Five lift-out racks in a lab instrument need one common, accurate seat. Datum: middle of the left rack's front edge; x right, y back.

- Racks 90 wide at x 0, 92.5, 185, 277.5 and 370, each on two 6 mm cone pins at y 36 and 255.
- Plate lies on 1.2 mm sheet over two rails at y 10 and 276, with M4 threads at x -29.5, 138.5, 230.5 and 385.5.
- Four drain bushes, shank 14.08, are pressed in at y 207 under racks two to five.
- A waste channel hangs below on ten M4 screws at x 83.5 to 379.5 in steps of 74, y 189.5 and 224.5.
- Bay walls at x -52.5 and 423.5; a wash station begins at y 292.
- Screw heads may not stand proud.
- 101 N pressing down on any one rack; solvent drips.
- 200 a year.

Rack position depends on the pins, so all ten go into one plate: 6061-T6, 4.76 mm thick, 470 x 300 mm. The outline is laser cut. The pin holes are then reamed to 5.98 mm in a jig, since a laser edge is no press fit. The bush holes are 14 mm and grip the 14.08 shanks.

The rails stand 266 mm apart. If the strip under one rack carried 101 N alone at mid-span, the moment would be 101 x 266 / 4 = 6720 N·mm. At the window that strip is 36.5 mm wide, which gives 49 MPa, far below the alloy's yield.

A 56 x 127 mm window under each rack therefore costs little strength, and together they save 0.45 kg. All eighteen M4 holes are countersunk to 9 mm, so the racks stand flat over them.

The part in FreeCAD (millimetres):

```python
"""Rack plate. The brief's datum, the middle of the left rack's front edge, lies here at x -70.5, y -300; the plate's top is at z 107."""

import FreeCAD as App
import Part
from FreeCAD import Vector

CLEAR = {2.5: 2.9, 3: 3.4, 4: 4.5, 5: 5.5, 6: 6.6, 8: 9}
LEAD_IN = 0.4
TIGHT = -0.02
BAY_X = (-123, 353)
RACK_PITCH = 92.5
RACK_Z = 107
RACK_X = [-70.5 + k * RACK_PITCH for k in range(5)]
RACK_Y = -300
PLATE_T = 4.76
FLOOR_Z = RACK_Z - PLATE_T
RACK_PINS = (36, 255)
PIN_D = 6
TROUGH_Y = 207
DRAIN_D = 14
CHANNEL_Y = RACK_Y + TROUGH_Y
CHANNEL_SCREWS = [(13 + 74 * k, y) for k in range(5) for y in (-17.5, 17.5)]
CROSS_Y = (-290, -24)
PLATE_SCREWS = (-100, 68, 160, 315)


def both(size, middle=0):
    return middle - size / 2, middle + size / 2


def level(points, z):
    return [Vector(x, y, z) for x, y in points]


def rounded(u, v, r, span):
    """A box over u in x, v in y and span in z, its upright edges rounded."""
    box = Part.makeBox(u[1] - u[0], v[1] - v[0], span[1] - span[0], Vector(u[0], v[0], span[0]))
    return box.makeFillet(r, [e for e in box.Edges if e.BoundBox.ZLength > (span[1] - span[0]) / 2])


def drill(shape, points, d, depth):
    """Holes down into the face that the points lie on."""
    return shape.cut([Part.makeCylinder(d / 2, depth, p - Vector(0, 0, depth)) for p in points])


def countersink(shape, points, d, top):
    depth = (top - d) / 2
    return shape.cut([Part.makeCone(d / 2, top / 2, depth, p - Vector(0, 0, depth)) for p in points])


def seat(shape, points, d, depth):
    """A reamed or bored fit with its lead-in."""
    shape = drill(shape, points, d, depth)
    return countersink(shape, points, d, d + 2 * LEAD_IN)


DRAINS = [(x, CHANNEL_Y) for x in RACK_X[1:]]
CHANNEL_HOLES = [(x, CHANNEL_Y + y) for x, y in CHANNEL_SCREWS]
PLATE_HOLES = [(x, y) for x in PLATE_SCREWS for y in CROSS_Y]
PIN_PLACES = [(x, RACK_Y + y) for x in RACK_X for y in RACK_PINS]

plate = rounded((BAY_X[0] + 3, BAY_X[1] - 3), (RACK_Y - 12, CROSS_Y[1] + 12), 5, (FLOOR_Z, RACK_Z))
for x in RACK_X:
    plate = plate.cut(rounded(both(56, x), (RACK_Y + 50, CHANNEL_Y - 30), 8, (FLOOR_Z, RACK_Z)))
plate = seat(plate, level(DRAINS, RACK_Z), DRAIN_D, PLATE_T)
plate = seat(plate, level(PIN_PLACES, RACK_Z), PIN_D + TIGHT, PLATE_T)
plate = drill(plate, level(PLATE_HOLES + CHANNEL_HOLES, RACK_Z), CLEAR[4], PLATE_T)
plate = countersink(plate, level(PLATE_HOLES + CHANNEL_HOLES, RACK_Z), CLEAR[4], 9)

result = plate
Part.show(result)
```
